Needed: the main axle of a wooden push-along biplane, 1,000 a year.

Positions are in mm from the centre line, the same on both sides.
- Brackets from 10.25 to 12.75, with holes of 4.4.
- Wheels outside them, 2.5 thick, with bores of 4.4, turning freely.
- A retaining ring outside each wheel: 2.5 thick, 10 in diameter, bore 2.7. Its inner face must come to rest at 15.85, which leaves the wheel 0.6 of end play.
- Pupils fit the rings by hand, without a gauge, and the rings stay on for good. Whatever holds them must not reach the wheels.
- Either wheel may carry up to 21 N.
- The ends may stand out to 20.
- Dry rooms; runs without oil.

The ring's position has to come from the axle itself, since no gauge is used. So the axle is a 4 mm rod with a shoulder near each end, 31.7 mm apart. The rings are pushed onto 2.5 mm spigots until they stop. Glue is then applied from outside, and the shoulder stands between it and the wheel.

Beech dowel comes in 4 mm, takes wood glue and runs dry in the 4.4 mm holes. Steel would be stronger than needed and harder to glue. A wheel's 21 N acts 2.8 mm outside the middle of its bracket: 59 N mm, or 9 MPa in the dowel, a small part of what beech bears.

The dowel is sawn, then faced and shouldered on a lathe. Each spigot is 2.8 mm long, which covers the ring and its own 0.3 mm end chamfer. The axle is 37.3 mm long overall.

CAD program (FreeCAD, mm):

```python
"""Main axle. Lies dry in brackets and wheels. The rings stop on its shoulders, which also keep their glue from the wheels."""

import FreeCAD as App
import Part
from FreeCAD import Vector

T = 2.5                      # thickness of brackets, wheels and rings
DOWEL = 4                    # stock beech dowel
SPIGOT_D, SPIGOT_CHAMFER = 2.5, 0.3      # turned ends
END_PLAY = 0.3               # at each side of a wheel, set by the axle's shoulders
BRACKET_Y = 11.5
WHEEL_Y = BRACKET_Y + T / 2 + END_PLAY       # inner face
RING_Y = WHEEL_Y + T + END_PLAY
SPIGOT_L = T + SPIGOT_CHAMFER
between_shoulders = 2 * RING_Y

axle = Part.makeCylinder(DOWEL / 2, between_shoulders, Vector(0, 0, -RING_Y))
axle = axle.makeChamfer(SPIGOT_CHAMFER, [e for e in axle.Edges if type(e.Curve) is Part.Circle])
spigots = Part.makeCylinder(SPIGOT_D / 2, between_shoulders + 2 * SPIGOT_L, Vector(0, 0, -RING_Y - SPIGOT_L))
spigots = spigots.makeChamfer(SPIGOT_CHAMFER, [e for e in spigots.Edges if type(e.Curve) is Part.Circle])

result = axle.fuse(spigots).removeSplitter()
Part.show(result)
```
